- Slides in a steel channel and pushes coaxial connectors. Datum: the axis of its 4.5 mm cross pin, which is also the connectors' height.
- Channel: 19 mm between walls, floor 9.6 mm below, inside bends 1.55 mm radius.
- A forked link, 7.6 mm between its legs, pushes on the pin from behind, sloping down at 18 to 36°. A screw in it comes within 4.6 mm of the pin axis.
- Pushing face 19 mm ahead of the pin.
- Must centre a 14.5 mm BNC nut and clear a 3.2 mm RCA pin, both dropped in from above.
- A removable adapter also drops in: 14.4 mm wide plate, a 2.4 mm groove behind it, and two spring beads, 16.2 mm across, that are widest 5.2 mm below the axis. Its cap comes to rest on the part 5.4 mm above the axis. Its steel foot is 7 mm across.
- Jammed: 3.7 kN forward, 1.2 kN down.
- 30,000 a year; grit.

Cradle, slot, flange and rails all come from one shot if this is a zinc die casting, drafted up and down from a parting line 4.4 mm below the axis. Only the 4.6 mm pin hole is drilled. It is painted black.

A 7.2 mm tongue fits the fork. Jammed, the link's whole push is √(3,700² + 1,200²) = 3,890 N, and the tongue, drafted to 7.05 mm at the pin, bears on it with 3,890 / (4.5 × 7.05) = 123 MPa. Its rounded end clears the screw. Below it a heel runs 11 mm behind the pin and keeps the plunger level under the link's downward push. The foot is 0.05 mm off the floor, with its corners cut for the channel's bends.

The 18.6 mm flange guides the front and is 2.2 mm thick for the adapter's groove. Rails behind it give the beads a ledge. The cradle is 14.8 mm wide and 3 mm long; the pin slot is 3.5 mm wide and 11 mm deep.

The slot leaves about 22 mm² under the adapter's foot: some 170 MPa jammed, to be tested.

The part in CadQuery (millimetres):

```python
"""Plunger."""

import cadquery as cq

WIDTH, FRAME_T, FRAME_BEND = 22.8, 1.9, 1.55
INNER = WIDTH / 2 - FRAME_T
AXIS_Z = 11.5
FIT = 0.1  # of a pin in a drilled hole
PLUNGER_PIN_D = 4.5
FACE, FLANGE_T, FLANGE_W, FLANGE_TOP = 19, 2.2, 18.6, 5.4
TONGUE_W, TONGUE_R, NECK_W, CORE_W = 7.2, 3.9, 9.2, 3.4
HEEL_L, FOOT = 11, FRAME_T + 0.05 - AXIS_Z  # keeps the plunger level
CRADLE_W, CRADLE_L = 14.8, 3  # centres the 14.5 mm coupling nut of a BNC plug, or the adapter
PIN_SLOT_W, PIN_SLOT_L = 3.5, 11  # open upward, for the 3.2 mm pin of an RCA plug
RAIL_L, RAIL_TOP, LEDGE = 3.2, -0.5, -4.4  # two rails guide the plunger, and the adapter clicks under them
LEAD_IN = 0.8


def outline(corners):
    """A face within corners (x, y, radius)."""
    points = [c[:2] for c in corners]
    sketch = cq.Sketch().polygon(points + points[:1])
    for x, y, r in corners:
        if r:
            sketch = sketch.vertices(cq.selectors.NearestToPointSelector((x, y, 0))).fillet(r).reset()
    return sketch


def both_sides(half):
    return half + [(-x, y, r) for x, y, r in reversed(half)]


def trough(x, width):
    """A room about the plunger's axis that is open upward, from x forward."""
    plane = cq.Plane(origin=(x, 0, 0), xDir=(0, 1, 0), normal=(1, 0, 0.01))
    section = outline(both_sides([(width / 2 - width / 100, -width / 2, width / 2 - 0.2), (width / 2 + 0.15, FLANGE_TOP + 2, 0)]))
    face = section.faces().val().moved(plane.location)
    return cq.Workplane(obj=cq.Solid.extrudeLinear(face, cq.Vector(FACE + CRADLE_L + 2 - x, 0, 0)))


def plunger_body():
    """Drafted both ways from the rails' ledge."""
    back, neck, side = FACE - FLANGE_T, FACE - PIN_SLOT_L, FLANGE_W / 2
    plan = [(TONGUE_W / 2, -HEEL_L, 1.5), (TONGUE_W / 2, neck - 0.6, 1), (NECK_W / 2, neck + 0.4, 1), (NECK_W / 2, back, 0.5), (side, back, 0),
            (side, FACE + CRADLE_L, 0.6)]
    profile = [(-HEEL_L - 1, FOOT, 0), (2 * FACE, FOOT, 0), (2 * FACE, FLANGE_TOP, 0), (back + LEAD_IN, FLANGE_TOP, 0), (back - LEAD_IN, TONGUE_R, 1),
               (0.1 - TONGUE_R, TONGUE_R, TONGUE_R - 0.1), (-0.1 - TONGUE_R, LEDGE, 0), (-HEEL_L - 1, LEDGE, 0)]
    rail = [(CRADLE_W / 2, LEDGE, 0), (side, LEDGE, 0), (side - 0.07, RAIL_TOP, 0), (CRADLE_W / 2 + LEAD_IN, RAIL_TOP, 0),
            (CRADLE_W / 2 + 0.05, RAIL_TOP - 1.2, 0)]
    body = (
        cq.Workplane(cq.Plane(origin=(0, 0, LEDGE), xDir=(0, -1, 0), normal=(0, 0, 1)))
        .placeSketch(outline(both_sides(plan)))
        .extrude(11, taper=1)
        .mirror("XY", (0, 0, LEDGE), union=True)
    )
    body = body.intersect(cq.Workplane("XZ").placeSketch(outline(profile)).extrude(FLANGE_W, both=True))
    guide = cq.Workplane("YZ", origin=(back - RAIL_L, 0, 0)).placeSketch(outline(rail)).extrude(RAIL_L + 1)
    body = body.union(guide).union(guide.mirror("XZ"))
    bends = (  # clears the channel's bends
        cq.Workplane("YZ")
        .pushPoints([(INNER, FOOT), (-INNER, FOOT)])
        .polygon(4, 2 * FRAME_BEND)
        .extrude(2 * FACE)
    )
    core = (
        cq.Workplane("XY", origin=((back - TONGUE_R) / 2, 0, FOOT))
        .slot2D(back + TONGUE_R - 2, CORE_W)
        .extrude(LEDGE - FOOT, taper=2.5)
        .faces(">Z")
        .edges()
        .fillet(0.6)
    )
    return body.cut(bends).cut(core)


def plunger_troughs():
    return trough(FACE, CRADLE_W).union(trough(FACE - PIN_SLOT_L, PIN_SLOT_W))


pin_hole = cq.Workplane("XZ").circle((PLUNGER_PIN_D + FIT) / 2).extrude(FLANGE_W, both=True)

result = plunger_body().cut(plunger_troughs()).cut(pin_hole)
```
